A tendon's winding drum turns 325 degrees between finger open and finger shut, with a reserve for the cord's stretch, and this part tells two Hall switches below it when an end is near. It carries two magnets, 2 mm in diameter and 1 mm thick; a switch trips when its magnet stands 48 degrees to its side of straight down, and should do so 2 degrees before the stroke ends. The "open" switch answers only to a south pole, the "shut" one only to a north pole. The part sits on the drum's hub, 6.97 mm in diameter and 3.4 mm long, covers the cord's knot in it, and must lock at any angle. The knot's pocket is 2.4 mm wide and, with the finger open, lies a quarter turn from straight up. With the finger open, a key from straight above must reach the lock. The switches leave a radius of 6 mm, and 80 are needed a year.

Magnet places follow from the stroke. The "open" one stands 46 degrees to one side of straight down when the finger is open. The "shut" one must stand 46 degrees to the other side after 325 degrees, so when open it sits at 46 + 325 - 360 = 11 degrees. Both seats are 2.05 mm wide and 1.1 mm deep, which sinks the magnets just below the surface. On its way each magnet passes the other's switch, so they are glued in with opposite poles outward: south for "open", north for "shut".

The collar is 11 mm in diameter, inside the 6 mm radius, with a 7 mm bore. This leaves 0.9 mm of metal under each magnet. It is as long as the hub, 3.4 mm, and so closes the knot's pocket.

An M2 set screw on top, opposite the magnets, faces the key when the finger is open. It locks the collar at any angle except over the knot, where it would crush the cord: pocket and screw take up 20 + 17 = 37 degrees to each side, so the screw must stand at least 40 degrees from the pocket's middle. If the taut cord brings the pocket nearer, the knot must be tied anew. Aluminium doesn't disturb the magnets' field. The ring is turned from bar, and the seats and thread are drilled in a jig that holds their angles.

The part in build123d (millimetres):

```python
"""Limit collar. X is the drum's axis, and the hub lies from -3.7 to -0.3 on it; winding turns the drum about -X.
With the finger open, Z points straight up and the set screw faces the key. Taking up cord turns the knot away from the screw."""

import math
from build123d import *

Z = Vector(0, 0, 1)
CUT = Mode.SUBTRACT
TRAVEL = 90                      # of every joint
KNUCKLE_ARM = 7
OUTER_ARM = 3
CAPSTAN_ARM = 3.25
ROPE_RESERVE = 2.7               # stroke beyond a shut digit: 1.6 for the rope's stretch at peak pull, the rest for its creep
CAPSTAN_TURN = (TRAVEL * (KNUCKLE_ARM + OUTER_ARM) + math.degrees(ROPE_RESERVE)) / CAPSTAN_ARM
HUB_X, HUB_D, COLLAR_D, MAGNET = (-3.7, -0.3), 7, 11, (2, 1)
HUB_MIDDLE = sum(HUB_X) / 2
HALL_TRIP = 48
LIMIT_LEAD = 2
MAGNET_TURNS = (LIMIT_LEAD - HALL_TRIP, round(HALL_TRIP + CAPSTAN_TURN - LIMIT_LEAD - 360))  # open: south pole out; shut: north pole out


def sleeve(bore, d, z0, z1, c=0.15):
    """Half section of a bush with chamfered ends."""
    return [(bore / 2, z0), (d / 2 - c, z0), (d / 2, z0 + c), (d / 2, z1 - c), (d / 2 - c, z1), (bore / 2, z1)]


LIMIT_COLLAR = sleeve(HUB_D, COLLAR_D, *HUB_X)


def facing(at, way):
    """A place at a point, its Z along a direction."""
    return Plane(Vector(at), z_dir=way).location


def rod(d, at, way, length, mode=Mode.ADD):
    with Locations(facing(at, way)):
        Cylinder(d / 2, length, align=(Align.CENTER, Align.CENTER, Align.MIN), mode=mode)


def hole(d, at, way, depth, mouth=0):
    """A hole from a face; mouth is the diameter of its 90 degree countersink."""
    rod(d, at, way, depth, CUT)
    if mouth:
        with Locations(facing(at, way)):
            Cone(mouth / 2, d / 2, (mouth - d) / 2, align=(Align.CENTER, Align.CENTER, Align.MIN), mode=CUT)


def turned(section, axis=Axis.Z):
    with BuildSketch(Plane.XZ) as half:
        Polygon(*(section if axis == Axis.Z else [(a, r) for r, a in reversed(section)]), align=None)
    revolve(half.sketch, axis)


with BuildPart() as piece:
    turned(LIMIT_COLLAR, Axis.X)
    hole(2, (HUB_MIDDLE, 0, 0), Z, COLLAR_D)
    with Locations(*[Rot(turn, 0, 0) for turn in MAGNET_TURNS]):
        hole(MAGNET[0] + 0.05, (HUB_MIDDLE, 0, -COLLAR_D / 2), Z, MAGNET[1] + 0.1)

result = piece.part
```
